Inner shaft of a robot's wrist, driving a bevel gear from a longer shaft in the forearm. Distances run back from the bevel gears' common apex.

- 13.5 to 29 mm: bevel gear, bore 12, for a 4 mm key. A 1 mm shim lies behind it, and something must hold it from the front.
- 31.5 to 43.5: needle cup for a 15 mm shaft, without an inner ring; a lip seal follows to 47.
- 47 to 73: surrounding tube, bore 19.
- 76 to 83: ball bearing 15 × 28 × 7, fitted from the front, which takes thrust both ways.
- 86 to 130: coupling sleeve with an internal spline, module 0.6, 23 teeth. The forearm's shaft enters it as far as 112.5.
- Torque 5 N m, 15 at peak; about 3,500 rpm; gear thrust about 250 N.
- Greased; 60 a year.

The needles roll directly on this shaft, so its surface must be hard. I turn it from 16MnCr5, cut keyway and spline, case-harden it and grind the journals.

The order of diameters follows from fitting the bearing from the front. A 12 mm seat for the gear ends in a shoulder at 30 mm. Then 15 mm runs to the ball bearing, whose journal is 0.01 mm larger for a light press. A 17 mm collar stops the ring from behind, and a circlip groove at 75 mm holds it in front. The gear's thrust goes through that circlip. A second groove, just ahead of the gear, keeps it on.

The spline is 14 mm long and ends at 112, half a millimetre before the other shaft. Ahead of it a 12 mm neck lets the hob run out. At 15 N m the neck sees 16 × 15,000 / (π × 12³) = 44 MPa. The gear's seat is also 12 mm, and it is the weaker place. At their mean radius the gear's teeth push sideways with 15,000 / 15.2 = 990 N, 14.8 mm ahead of the shoulder, which adds 32 × 990 × 14.8 / (π × 12³) = 86 MPa of bending. Together that makes √(86² + 3 × 44²) = 115 MPa. The bending reverses at every turn, so fatigue is the limit. Even if the keyway and the shoulder's corner triple the stress, to 345 MPa, it stays below the 400 MPa or so of reversed bending that the core bears for good.

The part in build123d (millimetres):

```python
"""Wrist shaft."""

import math
from collections import namedtuple
from build123d import *

X = Vector(1, 0, 0)
Z = Vector(0, 0, 1)
LIGHT_PRESS = 0.01  # goes on the journal of a small bearing, k5
LEAD = 0.8  # lead-in of bores and spigots
KEY_W = 5
KEY_L = 12
KEY_IN_SHAFT = 3
SMALL_KEY = (4, 14, 2.5, 4)
Bearing = namedtuple("Bearing", "bore outside width")
Spur = namedtuple("Spur", "module teeth")
Mitre = namedtuple("Mitre", "module teeth face bore hub front back")  # the bore runs from front to back, measured from the apex
Circlip = namedtuple("Circlip", "thickness groove slot edge lug band gap hole")
SHAFT_CLIP, MITRE_CLIP = Circlip(1, 14.3, 1.1, 1.1, 3.6, 2.2, 3.3, 1.7), Circlip(1, 11.5, 1.1, 0.8, 3.3, 1.8, 3.3, 1.7)  # DIN 471 15 x 1 and 12 x 1
DRIVE_SHAFT_D = 15
SHAFT_SPLINE = Spur(0.6, 23)
HOB_RUN_OUT = 12
SMALL_MITRE = Mitre(1.5, 24, 8, 12, 24, 13.5, 29)
SMALL_SHIM = Bearing(12, 18, 1)
THRUST_BEARING = Bearing(15, 28, 7)
THRUST_AT = 76
WRIST_SHAFT_SPLINE = (98, 112)
SLEEVE_SPAN = (86, 130)


def polar(radius, angle):
    return radius * math.cos(math.radians(angle)), radius * math.sin(math.radians(angle))


def outline(points, plane=Plane.XY):
    """A polygon; a third number rounds that corner."""
    face = Face(Wire.make_polygon([(p[0], p[1], 0) for p in points]))
    if face.normal_at().Z < 0:
        face = Face(Wire.make_polygon([(p[0], p[1], 0) for p in points[::-1]]))
    for x, y, radius in (p for p in points if len(p) > 2):
        face = face.fillet_2d(radius, [min(face.vertices(), key=lambda v: math.hypot(v.X - x, v.Y - y))])
    return plane * face


def broken(points):
    """A turned profile of (radius, z); a third number chamfers that corner."""
    out = []
    for before, point, after in zip([points[-1], *points], points, [*points[1:], points[0]]):
        for other in (before, after) if len(point) > 2 else (point,):
            share = point[2] / math.dist(point[:2], other[:2]) if len(point) > 2 else 0
            out.append((point[0] + (other[0] - point[0]) * share, point[1] + (other[1] - point[1]) * share))
    return out


def turned(points, plane=Plane.XY):
    return plane * Solid.revolve(outline(broken(points), Plane.XZ), 360, Axis.Z)


def sleeve(bore, outside, z0, z1, plane=Plane.XY):
    return turned([(bore / 2, z0), (outside / 2, z0), (outside / 2, z1), (bore / 2, z1)], plane)


def tooth_half(count, module, radius, thinned=0.06):
    """Half the angle that an involute tooth of 20 degrees takes at a radius; it is thinned by a share of the module."""
    pitch = module * count / 2
    rolled = [math.acos(min(1, pitch * math.cos(math.radians(20)) / r)) for r in (pitch, radius)]
    return math.degrees((math.pi / 2 - thinned) / count + math.tan(rolled[0]) - rolled[0] - math.tan(rolled[1]) + rolled[1])


def teeth(spur, z0, z1):
    """An involute spur gear with a tooth on +x."""
    module, count = spur
    pitch, tip, root = module * count / 2, tip_r(spur), root_r(spur)
    foot, half = root + 0.38 * module, lambda radius: tooth_half(count, module, radius)
    step, edges = 360 / count, []
    toe = min(half(foot) + math.degrees(0.26 * module / root), 0.47 * step)
    flank = [(root, toe), *[(r, half(r)) for r in (foot, (foot + 2 * pitch) / 3, pitch, (pitch + tip) / 2, tip)]]
    for k in range(count):
        rise, fall = ([polar(r, k * step + side * a) for r, a in flank] for side in (-1, 1))
        edges += [Edge.make_spline([Vector(p) for p in rise]), Edge.make_three_point_arc(rise[-1], polar(tip, k * step), fall[-1]),
                  Edge.make_spline([Vector(p) for p in fall[::-1]]), Edge.make_line(fall[0], polar(root, (k + 1) * step - toe))]
    return Solid.extrude(Pos(0, 0, z0) * Face(Wire(edges)), Z * (z1 - z0))


def tip_r(spur):
    return spur.module * (spur.teeth / 2 + 1)


def root_r(spur):
    return spur.module * (spur.teeth / 2 - 1.25)


def key_shape(shaft_d, z, width=KEY_W, length=KEY_L, sunk=KEY_IN_SHAFT, height=KEY_W):
    """A key with round ends on the +x side of a shaft along z, its middle at z."""
    with BuildSketch(Plane((shaft_d / 2 - sunk, 0, z), Z, X)) as slot:
        SlotOverall(length, width)
    return Solid.extrude(slot.sketch.face(), X * height)


def hobbed(spur, z0, z1):
    """Cuts the tooth gaps into a blank."""
    add(sleeve(0, 2 * tip_r(spur) + 2, z0, z1).cut(teeth(spur, z0, z1)), mode=Mode.SUBTRACT)


def run_out(spline, z, way):
    """The groove beside a spline in which its hob runs out: diameter, from, to."""
    return round(2 * root_r(spline) - 0.3, 1), *sorted((z, z + way * HOB_RUN_OUT))


def necked(*grooves):
    add([sleeve(d, d + 10, a, b) for d, a, b in grooves], mode=Mode.SUBTRACT)


SMALL_SHOULDER = SMALL_MITRE.back + SMALL_SHIM.width
THRUST_END = THRUST_AT + THRUST_BEARING.width
SMALL_KEY_AT = (SMALL_MITRE.front + SMALL_MITRE.back) / 2 + 0.25
MITRE_GROOVE = (MITRE_CLIP.groove, SMALL_MITRE.front - MITRE_CLIP.slot, SMALL_MITRE.front)
MITRE_END = MITRE_GROOVE[1] - MITRE_CLIP.edge - 0.3
MITRE_SEAT = [(0, MITRE_END), (SMALL_MITRE.bore / 2, MITRE_END, 0.3), (SMALL_MITRE.bore / 2, SMALL_SHOULDER)]
THRUST_JOURNAL = THRUST_BEARING.bore + LIGHT_PRESS
WRIST_SHAFT = [*MITRE_SEAT, (DRIVE_SHAFT_D / 2, SMALL_SHOULDER, 0.4), (DRIVE_SHAFT_D / 2, THRUST_AT), (THRUST_JOURNAL / 2, THRUST_AT), (THRUST_JOURNAL / 2, THRUST_END),
               (8.5, THRUST_END), (8.5, SLEEVE_SPAN[0]), (DRIVE_SHAFT_D / 2, SLEEVE_SPAN[0]), (DRIVE_SHAFT_D / 2, WRIST_SHAFT_SPLINE[1], LEAD), (0, WRIST_SHAFT_SPLINE[1])]
WRIST_SHAFT_GROOVES = [MITRE_GROOVE, (SHAFT_CLIP.groove, THRUST_AT - SHAFT_CLIP.slot, THRUST_AT), run_out(SHAFT_SPLINE, WRIST_SHAFT_SPLINE[0], -1)]

with BuildPart() as shaft:
    add(turned(WRIST_SHAFT))
    necked(*WRIST_SHAFT_GROOVES)
    hobbed(SHAFT_SPLINE, *WRIST_SHAFT_SPLINE)
    add(key_shape(SMALL_MITRE.bore, SMALL_KEY_AT, *SMALL_KEY), mode=Mode.SUBTRACT)

result = shaft.part
```
